A drone's battery slides into a tunnel in the tail. This lid closes its case for good; 200,000 a year. Datum: middle of the case's front lower edge, y rearward, z up; mm.

- Tray: rim z 14.3, 95 long, 27.8 wide in front, 29.5 behind, walls 1.05 thick. Its end walls have openings that widen upward by 3.5° a side: in front x ±4 at z 4.5, where contacts enter below z 8.9; behind x ±10.2 at z 1.
- In the rear opening: a latch tongue that fingers lift, to z 5 at most, and a charging socket 8 wide, up to z 10.
- Cell: top z 13.3; it may swell by 1. A film thermistor 0.5 thick lies on it at y 59 to 67.
- Boards to be held down: top z 4.4 at (±11.4, 4) and (0, 9.6); top z 6.8 at (±11.5, 91.6).
- The front board carries the contacts' socket, 10 wide, from y 1.3 and up to z 9.5. The tray lets this board move back by 0.05 at most.
- Tunnel: roof z 15.45 in front, rising 0.55° to its mouth at y 86.
- The charger at y 88 to 93 needs air, and its lamp must show.
- Finger and thumb draw the pack out.

Height is tight: 1 mm for swelling over the cell and 0.2 mm under the tunnel's roof leave a plate of 0.95 mm. It is an ABS injection moulding, welded to the tray, since users should never open it. The weld is ultrasonic, and the lid is drawn as it is afterwards: its mould must add an energy director 0.3 mm high along the face that meets the rim.

Over the thermistor a flat lid would leave only 0.5 mm for swelling, half of what the cell needs, and a swollen cell would press it against the lid. So the plate steps up by 0.5 mm there, over a pocket as deep, which gives back the full 1 mm. The pocket is 5 mm wide for a thermistor of 3.6 mm, and runs on over its leads to the cell's end. The tunnel has room for the step: where it begins, at y = 57, the roof has risen by 0.55 mm and clears it by 0.25 mm.

The tunnel widens toward its mouth, so a flat lid would rattle there. Two rails ramp up from y = 62 and follow the roof with the same 0.2 mm of play.

The boards are held down from above. Three posts hold the front board and two the rear one, each with 0.05 mm to spare. Short lips inside the rim locate the lid for welding, sideways and toward the front. Toward the rear it can slide 0.3 mm, less than a third of the rim's width: the front plate's back, at y 1.05, meets the contacts' socket after 0.25 mm, and the board gives 0.05 mm more. The plate hangs to z 8.9, 0.6 mm below the socket's top, and still 0.3 mm below it while the lid stands on its unmelted energy director.

Plates hang into the tray's two openings. The rear plate leaves a gap for the charging socket, and its legs end at z = 5, where they stop the latch before it reaches the rear board.

Behind the mouth, two ribs and a ledge 1.8 mm high give the thumb its hold. The slots between them cool the charger and show its lamp.

The part in CadQuery (millimetres):

```python
"""Battery lid."""

import math
import cadquery as cq

WALL, THIN = 1.0, 0.95  # the tray's floor; the lid's plate
SHUT_OFF = 3.5
CELL = (25, 57, 12)
TAPE = 0.3
SWELL = 1
BAY_Y = -20
BAY_FLOOR = 24.05
BAY_DRAFT = 0.55
PACK_AT, PACK_LENGTH, PACK_HALF, PACK_SIDE, PACK_HEIGHT = (0, BAY_Y + 0.1, BAY_FLOOR + 0.05), 95, 13.9, 1.05, WALL + TAPE + CELL[2] + SWELL + THIN
RAIL_X, RAIL_Y, GRIP_RIBS = 12.8, (62, 70, 85), (87.5, 90.5, 93.5)  # the rails ramp up, then follow the tunnel's draft
LATCH_HALF = 9
LATCH_STOP = 5
CONTACT_Z = 30.8
BOARD_THICK = 0.8
PROTECTION_Z = 3.6
CHARGE_Z = 6
CHARGE_PEGS = [(-11.5, 91.6), (11.5, 91.6)]
THERMISTOR_POCKET, THERMISTOR_THICK = (-2.5, 2.5, 58, 69), 0.5  # room for the thermistor on the cell, and for its leads


def lean(height, angle=1.0):
    """How far a drafted wall moves over a height."""
    return abs(height) * math.tan(math.radians(angle))


def rect(x0, x1, y0, y1):
    (x0, x1), (y0, y1) = sorted((x0, x1)), sorted((y0, y1))
    return [(x0, y0), (x1, y0), (x1, y1), (x0, y1)]


def inset(points, by):
    """An anticlockwise outline moved inward."""
    moved = []
    for k, (x, y) in enumerate(points):
        here = cq.Vector(x, y)
        u = (here - cq.Vector(*points[k - 1])).normalized()
        v = (cq.Vector(*points[(k + 1) % len(points)]) - here).normalized()
        turn = u.cross(v).z
        moved.append((x + by * (v.x - u.x) / turn, y + by * (v.y - u.y) / turn))
    return moved


def stack(points, levels, radius=0.0):
    """A drafted solid on an outline. Levels are (height, inset); radius rounds the corners."""
    wires = []
    for z, by in levels:
        wire = cq.Wire.makePolygon([cq.Vector(x, y, z) for x, y in inset(points, by)], close=True)
        if radius:
            wire = wire.fillet2D(max(radius - by, 0.3), wire.Vertices())
        wires.append(wire)
    return cq.Workplane(obj=cq.Solid.makeLoft(wires, True))


def rib(points, root, tip, angle=0.6):
    """A rib or pocket with this outline at its tip, wider toward its root."""
    return stack(points, sorted([(root, -lean(tip - root, angle)), (tip, 0)]))


def slab(points, z0, z1, plane="XY"):
    return cq.Workplane(plane).workplane(offset=z0).polyline(points).close().extrude(z1 - z0)


def boss(d, root, tip, at):
    """A round boss of diameter d at its tip, wider toward its root, which is above."""
    return cq.Workplane(obj=cq.Solid.makeCone(d / 2, d / 2 + lean(tip - root, 0.6), root - tip, cq.Vector(*at, tip), cq.Vector(0, 0, 1)))


PACK = [(-PACK_HALF, 0), (PACK_HALF, 0), (PACK_HALF + lean(PACK_LENGTH, 0.5), PACK_LENGTH), (-PACK_HALF - lean(PACK_LENGTH, 0.5), PACK_LENGTH)]
TRAY_TOP = PACK_HEIGHT - THIN


def tray_notches(play=0.0):
    """Openings in the tray's walls, for the blades, and for the latch with the USB socket above it; with play, the room for the lid's plates in them."""
    return [rib(rect(play - 4, 4 - play, -2, 1.5), TRAY_TOP + 1, CONTACT_Z - PACK_AT[2] - 2.2, SHUT_OFF),
            rib(rect(play - LATCH_HALF - 1.2, LATCH_HALF + 1.2 - play, PACK_LENGTH - 2, PACK_LENGTH + 5), TRAY_TOP + 1, WALL, SHUT_OFF)]


def pack_rails(face):
    """Two rails that take up the tunnel's draft at its mouth."""
    start, full, end = RAIL_Y
    profile = [(start, face), *[(y, face + lean(y, BAY_DRAFT)) for y in (full, end)], (end + 2, face)]
    return [slab(profile, x - 0.55, x + 0.55, "YZ") for x in (-RAIL_X, RAIL_X)]


def grip_ribs(face, half):
    """Ribs for thumb and finger on the end that stands out of the tail; the last is a ledge."""
    return [slab(rect(-half, half, y, y + 1), face, face + (1.8 if y == GRIP_RIBS[-1] else 0.6)) for y in GRIP_RIBS]


# The face that meets the rim is flat, as after welding; the mould adds an energy director 0.3 high
lid = stack(PACK, [(TRAY_TOP, 0), (PACK_HEIGHT - 0.4, 0.01), (PACK_HEIGHT, 0.4)], 1.2)
for grip in pack_rails(PACK_HEIGHT) + grip_ribs(PACK_HEIGHT, 11):
    lid = lid.union(grip)

# The plate steps up over the thermistor, so that the cell can swell there too
pocket = rect(*THERMISTOR_POCKET)
lid = lid.union(rib(inset(pocket, -THIN), PACK_HEIGHT - 0.1, PACK_HEIGHT + THERMISTOR_THICK))
lid = lid.cut(rib(pocket, TRAY_TOP - 0.1, TRAY_TOP + THERMISTOR_THICK))

# Plates that close the tray's notches; the rear one's legs, beside the USB socket, are the latch's stop
front, rear = tray_notches(0.15)
lid = lid.union(rear.intersect(rib(rect(-12, 12, PACK_LENGTH - THIN - 0.15, PACK_LENGTH - 0.15), TRAY_TOP + 0.2, LATCH_STOP)))
lid = lid.cut(rib(rect(-4.1, 4.1, PACK_LENGTH - 2, PACK_LENGTH + 1), LATCH_STOP - 1, CHARGE_Z + BOARD_THICK + 3.3))
lid = lid.union(front.intersect(rib(rect(-5, 5, 0.1, 0.1 + THIN), TRAY_TOP + 0.2, CONTACT_Z - PACK_AT[2] + 2.2)))

# Lips that locate the lid for welding, and posts that hold the boards down
inside = PACK_HALF - PACK_SIDE
lips = [rect(s * x0, s * x1, y0, y1) for s in (-1, 1) for x0, x1, y0, y1 in ((inside - 1, inside, 7.5, 11.5), (5.5, 9.5, PACK_SIDE + 0.05, PACK_SIDE + 1.05), (inside - 0.35, inside + 0.65, 82, 86))]
for lip in lips:
    lid = lid.union(rib(lip, TRAY_TOP + 0.2, TRAY_TOP - 1.5))
for at in ((-11.4, 4), (11.4, 4), (0, 9.6)):
    lid = lid.union(boss(1.5, TRAY_TOP + 0.2, PROTECTION_Z + BOARD_THICK + 0.05, at))
for at in CHARGE_PEGS:
    lid = lid.union(boss(2, TRAY_TOP + 0.2, CHARGE_Z + BOARD_THICK + 0.05, at))

# Vents over the charger, through which its lamp shows
for y in GRIP_RIBS[:-1]:
    lid = lid.cut(slab(rect(-9, 9, y + 1.4, y + 2.6), TRAY_TOP - 1, PACK_HEIGHT + 1).edges("|Z").fillet(0.5))

result = lid
```
